- A swinging catch in a chest lock. It holds the bolt at either end of its travel until the right key lifts it.
- Datum: the key's axis; x toward the bolt's nose, y up.
- Pivot: a fixed 6 mm post at (−35, 26).
- Key: a bit 4 mm thick, sweeping an 18 mm radius.
- Bolt: just below in the stack. Its notches are open at the top, y 37, with floors at y 32.5.
- Lug: a separate 4 mm pin with a 3 mm tail, fixed at (11, 34.5) and pointing down into the bolt, which slides against the tumbler's lower face.
- Spring: a strip presses down at about (12, 42) with 1 to 5 N.
- Room: 2.5 mm of thickness; the case roof is at y 58.
- Greased, in a bedroom chest. One per lock, 120 a year.

The lug must rise 4.5 mm to leave its notch, and the key has to do that in passing. The middle of the lower edge is therefore an arc of 23 mm radius whose top is 13 mm above the key's axis. An 18 mm bit raises it by about 5 mm. The lug is further from the pivot and rises about 7 mm. The arc also keeps the tumbler up while the bit crosses.

Forces are only a few newtons, so 2 mm mild steel sheet is enough and leaves 0.5 mm free in the stack. It is laser-cut. The pivot hole is 6.2 mm, for a free fit on the post.

The lug's tail is riveted into a countersink and finished flush, so the riveted side stays flat. The toe has a 5 mm radius, on which the spring can slide as the tumbler swings.

The part in FreeCAD (millimetres):

```python
"""Tumbler."""

import FreeCAD as App
import Part
from FreeCAD import Vector

SHEET = 2
POSTS = [(-35, 26), (25, 26)]
POST_D = 6
HEEL = (-7, 12.5)
TOE = (17, 42)
TOE_R = 5
BELLY, BELLY_R, BELLY_LOW = (-3, -10), 23, 8  # the bit holds the tumbler up along this arc
LUG = (11, 34.5)
STUMP_TAIL = 3
STUMP_SINK = 0.75

x, y = POSTS[0]
outline = [(x - 7, y - 6), HEEL, (TOE[0], BELLY_LOW), TOE, (0, TOE[1]), (x - 7, y + 6)]
belly = Part.makeCylinder(BELLY_R, SHEET, Vector(*BELLY, 0))

wire = Part.makePolygon([Vector(*p, 0) for p in outline + outline[:1]])
plate = Part.Face(wire).extrude(Vector(0, 0, SHEET))
corners = [
    e for e in plate.Edges
    if e.BoundBox.ZLength > SHEET / 2 and e.CenterOfMass.y > HEEL[1] + 1
]
plate = plate.makeFillet(TOE_R, corners)

post_hole = Part.makeCylinder((POST_D + 0.2) / 2, SHEET, Vector(x, y, 0))
stump_hole = Part.makeCylinder(STUMP_TAIL / 2, SHEET, Vector(*LUG, 0))
stump_sink = Part.makeCone(
    STUMP_TAIL / 2, STUMP_TAIL / 2 + STUMP_SINK, STUMP_SINK, Vector(*LUG, SHEET - STUMP_SINK)
)

result = plate.cut(belly).cut(post_hole).cut(stump_hole).cut(stump_sink)
Part.show(result)
```
